- Sits on the upper end of a small air cylinder's through rod. It limits the downward stroke to 15 mm and takes the push of the spring that lifts the rod when the air is off.
- Datum: the cylinder's flat upper end, 22 mm across. The 6 mm rod rises from it, threaded M6 on its upper part, with a lock nut above.
- Spring round the rod: 9.5 mm outside, 1 mm wire, 26 coils in all, 79 mm free length, 0.67 N/mm. It stands on the datum and must give at least 20 N at the top of the stroke.
- The cylinder pushes with 86 N at up to 150 mm/s, many times a minute.
- The stroke must be adjustable.

If the spring stood openly between cylinder and nut, it would have to fit into nothing at the bottom of the stroke. So the nut is a cup that swallows it. The bore is 10.5 mm in diameter and 32 mm deep, against a solid spring of 26 mm, so the rim lands on the cylinder before the coils close.

At the top the rim stands 15 mm clear and the spring is 47 mm long: (79 - 47) x 0.67 = 21 N. At the bottom it gives 32 N.

Outside, the nut is 15 mm in diameter, which leaves a rim of 67 mm² inside its 0.5 mm chamfer; 86 N on that is about 1.3 MPa. Above the bore, 12 mm of M6 thread hold it on the rod, and turning it there sets the stroke. Total length is 44 mm.

It is round but for two flats, so it is turned from 303 stainless bar; the thread follows in a second set-up, and the flats are milled after it.

Round all over, it would give a spanner no hold while the lock nut is tightened against it, and the blow at the end of each stroke could then work the setting loose. So it has two flats, 13 mm across and 8 mm long, at its upper end, where the thread leaves the wall 3.5 mm thick.

The model, in FreeCAD:

```python
"""Stroke nut."""

import FreeCAD as App
import Part
from FreeCAD import Vector

STROKE_NUT, STROKE_NUT_BORE = (15, 44), (10.5, 32)  # it houses the spring that lifts the rod when the air is off
STROKE_NUT_FLATS = (13, 8)  # across and along: a spanner holds the nut here while the lock nut is tightened


def disc(d, zs):
    """A cylinder on the z axis between two heights."""
    return Part.makeCylinder(d / 2, abs(zs[1] - zs[0]), Vector(0, 0, min(zs)))


nut = disc(STROKE_NUT[0], (0, STROKE_NUT[1]))
nut = nut.makeChamfer(0.5, [e for e in nut.Edges if isinstance(e.Curve, Part.Circle)])
nut = nut.cut(disc(6, (0, STROKE_NUT[1])))
nut = nut.cut(disc(STROKE_NUT_BORE[0], (0, STROKE_NUT_BORE[1])))
for s in (-1, 1):
    x = s * (STROKE_NUT_FLATS[0] + STROKE_NUT[0]) / 2
    corner = Vector(x - STROKE_NUT[0] / 2, -STROKE_NUT[0] / 2, STROKE_NUT[1] - STROKE_NUT_FLATS[1])
    nut = nut.cut(Part.makeBox(STROKE_NUT[0], STROKE_NUT[0], 2 * STROKE_NUT_FLATS[1], corner))

result = nut.removeSplitter()
Part.show(result)
```
